Coolant and fine chips must stay out of a robot's base where the turret turns on it, but the lip seal there would soon wear a groove in the turret's aluminium collar, so the collar needs a wear surface. Measured down from the turret's floor, the collar is 7.5 mm long, 146.08 mm outside and 141 mm inside, and the seal, for a 150 mm shaft, lies from 1 to 7 mm. The turret swings ±170° at up to 370°/s in shops from 5 to 40 °C, and 3,000 are needed a year.

The lip rubs at 6.46 rad/s × 75 mm = 0.48 m/s, with grit about, so the surface has to be hard and must not rust. A ring of 420 stainless steel is turned, hardened, and ground to 150 mm.

It is held by its press alone. The bore is 146 mm, 0.08 under the collar. Steel shrinks less than aluminium in the cold: from 20 down to 5 °C the fit loses about 0.03 mm, so 0.05 is left. When warm it only gets tighter. Even if the collar didn't give at all, the ring would see 0.08 / 146 × 200,000 = 110 MPa, which is little for hardened steel.

That leaves a wall of 2 mm. The ring is as long as the collar, 7.5 mm. Its outer edges have 0.5 mm chamfers, which lie just outside the seal's 6 mm and lead the lip on; the bore has 0.3 mm ones for pressing.

The model, in FreeCAD:

```python
"""J1 seal track, for the joint between base and turret. z points up; the turret's floor is at z = 21, and the ring hangs from there down to 13.5."""

import FreeCAD as App
import Part
from FreeCAD import Vector

LEAD_IN = 0.5
END_GAP = 1
rise = 21
seal = (150, 165, 6)
track = 146  # bore of the hardened ring that the seal runs on
land = seal[2] + END_GAP + 0.5


def steps(start, d, end, inside=False, edge=LEAD_IN):
    """One side of a turned profile as (radius, z); every corner that stands out has its lead-in."""
    way = -1 if inside else 1
    return [(d / 2 - way * edge, start), (d / 2, start + edge), (d / 2, end - edge), (d / 2 - way * edge, end)]


def profile(outside, inside):
    """The half section of a turned piece."""
    points = [Vector(r, 0, z) for r, z in [*outside, *reversed(inside)]]
    return Part.Face(Part.makePolygon(points + points[:1]))


start = rise - land
section = profile(steps(start, seal[0], rise), steps(start, track, rise, inside=True, edge=0.3))
ring = section.revolve(Vector(0, 0, 0), Vector(0, 0, 1), 360)

result = ring
Part.show(result)
```
